The air inlet of our valve sits too close to the valve's axis for a hand to push a tube on. Please bridge the distance.

Datum is the flat side of the aluminium housing. The inlet there is M6 x 0.75, 10.5 mm deep, with a recess 8 mm across and 0.75 mm deep for a 6 x 1 mm O-ring. This side is only 9.5 mm high, with the inlet at mid-height; directly below it, flush, begins a steel flange that must not be pressed on.

At the outer end goes a fitting with a 10-32 stud, 7 mm long, sealed on its face by a 4.5 x 1.2 mm O-ring. Its seat has to lie between 11 and 34 mm from datum. A snagged tube pulls sideways with 20 N, 11.5 mm beyond that seat. Air is at 8.3 bar; fittings are changed now and then. 1,500 a year.

Stock 11 mm hexagon in free-cutting 303 gives spanner flats without milling, and a steel thread that stands repeated changes of fitting. The length is 22 mm, near the middle of the allowed range.

The hexagon is higher than the housing's 9.5 mm side, so it can't be the seat. A 9 mm round shoulder stands 0.5 mm proud of it and bears on the housing alone, just outside the 8 mm recess.

The M6 x 0.75 stud is 9 mm long and ends in a relief under the shoulder, with a 5 mm root round the 2 mm airway. The snagged tube bends it most there: 20 N x 34.25 mm / 12 mm³ = 57 MPa, besides the tightening.

The outer end is tapped 10-32, 10.5 mm deep. Its 7 mm recess is 0.95 mm deep and squeezes the 1.2 mm cord by 21%.

The part in FreeCAD (millimetres):

```python
"""Air adapter."""

from math import cos, radians, sin, sqrt, tan

import FreeCAD as App
import Part
from FreeCAD import Vector

NO10 = 4.83
NO10_CORE = 4.1
M6 = 6
CHAMFER = 0.5
ADAPTER_AF = 11
ADAPTER_L = 22
ADAPTER_NOSE = 1.5
ADAPTER_STUD = 9
ADAPTER_SEAT_D = 9
ADAPTER_RELIEF = (5, 1.5)
AIRWAY = 2
PORT_TAP, PORT_DRILL, PORT_GLAND_D, PORT_GLAND_H = 10.5, 16, 7, 0.95


def relief(root, width, top, d):
    """Three points on the arc of a full-radius thread relief under this height, in a stud of diameter d."""
    r = width / 2
    rise = sqrt(r**2 - ((root + width - d) / 2)**2)
    return [Vector(d / 2, 0, top - r - rise), Vector(root / 2, 0, top - r), Vector(d / 2, 0, top - r + rise)]


def stud_profile(d, root, length, bore):
    """The half section of a threaded stud under a shoulder at 0."""
    return [Vector(bore / 2, 0, -length), Vector(root / 2, 0, -length),
            Vector(d / 2, 0, (d - root) / 2 - length), Vector(d / 2, 0, 0)]


def point(d):
    """The length of a 140 degree drill's point."""
    return d / 2 / tan(radians(70))


def drilled(d, depth):
    """The room that a drill leaves, from its mouth along -z."""
    room = Part.makeCylinder(d / 2, depth, Vector(0, 0, -depth))
    tip = Part.makeCone(d / 2, 0, point(d), Vector(0, 0, -depth), Vector(0, 0, -1))
    return room.fuse(tip)


nose = ADAPTER_AF / 2 - CHAMFER
stud = stud_profile(M6, ADAPTER_RELIEF[0], ADAPTER_STUD, AIRWAY)  # M6 x 0.75
groove = relief(*ADAPTER_RELIEF, 0, M6)
lower = Part.makePolygon(stud[:-1] + [groove[0]])
upper = Part.makePolygon([
    groove[2], stud[-1],
    Vector(ADAPTER_SEAT_D / 2, 0, 0), Vector(ADAPTER_SEAT_D / 2, 0, CHAMFER),  # seats on the housing alone
    Vector(nose + ADAPTER_NOSE, 0, CHAMFER), Vector(nose + ADAPTER_NOSE, 0, ADAPTER_L - ADAPTER_NOSE),
    Vector(nose, 0, ADAPTER_L), Vector(AIRWAY / 2, 0, ADAPTER_L), stud[0]])
profile = Part.Wire(lower.Edges + [Part.Arc(*groove).toShape()] + upper.Edges)
adapter = Part.Face(profile).revolve(Vector(0, 0, 0), Vector(0, 0, 1), 360)

corner = ADAPTER_AF / 2 / cos(radians(30))
hexagon = Part.makePolygon([
    Vector(corner * cos(radians(60 * i)), corner * sin(radians(60 * i)), -ADAPTER_L)
    for i in range(6)] + [Vector(corner, 0, -ADAPTER_L)])
adapter = adapter.common(Part.Face(hexagon).extrude(Vector(0, 0, 2 * ADAPTER_L)))

# air port, 10-32 UNF
adapter = adapter.cut(Part.makeCylinder(PORT_GLAND_D / 2, PORT_GLAND_H, Vector(0, 0, ADAPTER_L - PORT_GLAND_H)))
adapter = adapter.cut(Part.makeCylinder(NO10 / 2, PORT_TAP, Vector(0, 0, ADAPTER_L - PORT_TAP)))
adapter = adapter.cut(drilled(NO10_CORE, PORT_DRILL).translated(Vector(0, 0, ADAPTER_L)))

result = adapter
Part.show(result)
```
